Inside the hollow gate of a snap hook, a small strut passes a spring's force of 24 to 48 N to a groove in the hook's fixed tongue, and rocks there each time the gate opens. Measured from the centre of that groove, which has a 0.5 mm radius and runs across a 3.2 mm thick tongue, the spring's end is centred 7.1 mm away; the spring is 4.5 mm outside and 2.7 mm inside, slides in a 4.9 mm bore, and its axis lies 23° off the strut's when shut and 8° when open. The strut reaches the groove through a 3.4 mm wide slot, gets wet outdoors, and is needed 100,000 times a year.

The force is small: 48 N on a 2 × 0.8 mm section is 30 MPa. A flat blank of DC01 strip, 0.8 mm thick and zinc plated, is enough, and one press stroke makes it.

The blade is 2 mm wide and passes the 3.4 mm slot freely. Its square end sits in the groove on its two edges, 0.3 mm beyond the centre, and can rock there. The collar is 4.5 mm wide, as wide as the spring and 0.4 mm less than the bore, which guides it. Its spring face is 6.9 mm from the groove's centre, not 7.1, because at 23° the collar's edge meets the spring first.

A stem 1.6 mm wide and 2 mm long keeps the spring centred, with room to tilt inside its 2.7 mm hole. All corners are rounded to 0.4 mm.

CAD program (FreeCAD, mm):

```python
"""Pusher."""

from math import atan2, cos, degrees, radians, sin, sqrt, tan

import FreeCAD as App
import Part
from FreeCAD import Vector


def polar(length, angle):
    return Vector(length * cos(radians(angle)), length * sin(radians(angle)), 0)


def heading(v):
    return degrees(atan2(v.y, v.x))


SEAT = polar(3.8, 67)
SEAT_R = 0.5
BORE_Y = 0.7
SPRING_X = 8
STRIP, CORNER_R = 0.8, 0.4
BLADE_W, COLLAR_W, COLLAR_L, STEM_W, STEM_L = 2, 4.5, 1.2, 1.6, 2
SPRING_FOOT = Vector(SPRING_X, BORE_Y, 0)
PUSHER_ANGLE = heading(SPRING_FOOT - SEAT)
PUSHER_L = (SPRING_FOOT - SEAT).Length + STRIP / 2 * tan(radians(PUSHER_ANGLE))  # the collar's edge meets the spring
PUSHER_TIP = sqrt(SEAT_R**2 - (STRIP / 2) ** 2)


def pusher_corners():
    """Blade, collar and stem."""
    collar = PUSHER_L - COLLAR_L
    half = [(PUSHER_L + STEM_L, STEM_W), (PUSHER_L, STEM_W), (PUSHER_L, COLLAR_W), (collar, COLLAR_W), (collar, BLADE_W), (-PUSHER_TIP, BLADE_W)]
    return [(x, w / 2) for x, w in half] + [(x, -w / 2) for x, w in reversed(half)]


points = [Vector(x, y, -STRIP / 2) for x, y in pusher_corners()]
outline = Part.makePolygon(points + points[:1])
pusher = Part.Face(outline).extrude(Vector(0, 0, STRIP))
upright = [e for e in pusher.Edges if abs(e.tangentAt(e.FirstParameter).z) > 0.9]
pusher = pusher.makeFillet(CORNER_R, upright)

result = pusher
Part.show(result)
```
